Needed: 120 hubs a year for the free-running soil discs that steady a hoe sideways. The hub turns on a fixed axle in two 6205 bearings, 25 × 52 × 15 mm, which span 62 mm over their outer faces. A 52 × 2 circlip to DIN 472 and a 35 × 52 × 7 shaft seal close the inner end; a pressed cap for a 45 mm bore closes the outer end. The disc is 5 mm thick, with a 62.4 mm centre hole and four 11 mm holes on a 96 mm circle. Soil pushes sideways on the disc with 450 N, 230 mm below the axle. The hub runs in wet, abrasive soil.

The side push makes 450 × 0.23 = 104 N m. The bearing centres are 47 mm apart, so each carries 2.2 kN, which a 6205 bears easily.

Everything is round, so I turn the hub from S355 bar. Bearing seat and circlip groove are cut in one chucking, to keep the two bearings in line. The 52 mm seat is slightly undersize to grip the outer rings. The one next to the disc stops against a lip with a 45 mm bore, and that bore also takes the cap. Past the groove, 9.5 mm remain for the 7 mm seal, with a small lead-in at the mouth.

Outside, the barrel is 68 mm, which leaves 6.5 mm of wall over the groove. A 62 mm pilot, 5 mm long, centres the disc. The flange behind it is 124 mm across and 12 mm thick, with four M10 threads right through it, so the disc bolts need no nuts. The seats stay free of powder coating.

The model, in CadQuery:

```python
"""Disc hub."""

import cadquery as cq

BREAK = 1
DISC_BEARING = (25, 52, 15)
SEAT_GRIP = 0.012
DISC_BEARING_SPAN = 62
HUB_LEAD = (0.4, 1)
HUB_D, HUB_FLANGE, HUB_PILOT, HUB_LIP, HUB_PCD, HUB_CLIP = 68, (124, 12), (62, 5), 45, 96, (55, 2.15, 9.5)
HUB_L = HUB_PILOT[1] + DISC_BEARING_SPAN + HUB_CLIP[1] + HUB_CLIP[2]

seat, (drop, run) = (DISC_BEARING[1] - SEAT_GRIP) / 2, HUB_LEAD
flange_top = HUB_PILOT[1] + HUB_FLANGE[1]
clip = HUB_PILOT[1] + DISC_BEARING_SPAN

outside = [
    (HUB_PILOT[0] / 2 - BREAK, 0),
    (HUB_PILOT[0] / 2, BREAK),
    (HUB_PILOT[0] / 2, HUB_PILOT[1]),
    (HUB_FLANGE[0] / 2, HUB_PILOT[1]),
    (HUB_FLANGE[0] / 2, flange_top),
    (HUB_D / 2, flange_top),
    (HUB_D / 2, HUB_L - BREAK),
    (HUB_D / 2 - BREAK, HUB_L),
]
inside = [
    (seat + drop, HUB_L),
    (seat, HUB_L - run),
    (seat, clip + HUB_CLIP[1]),
    (HUB_CLIP[0] / 2, clip + HUB_CLIP[1]),  # groove to DIN 472
    (HUB_CLIP[0] / 2, clip),
    (seat, clip),
    (seat, HUB_PILOT[1]),
    (HUB_LIP / 2, HUB_PILOT[1]),
    (HUB_LIP / 2, 0),
]

hub = cq.Workplane("XZ").polyline(outside + inside).close().revolve(360, (0, 0), (0, 1))
hub_bolts = cq.Workplane("XY").polarArray(HUB_PCD / 2, 45, 360, 4).circle(10 / 2).extrude(HUB_L)

result = hub.cut(hub_bolts)
```
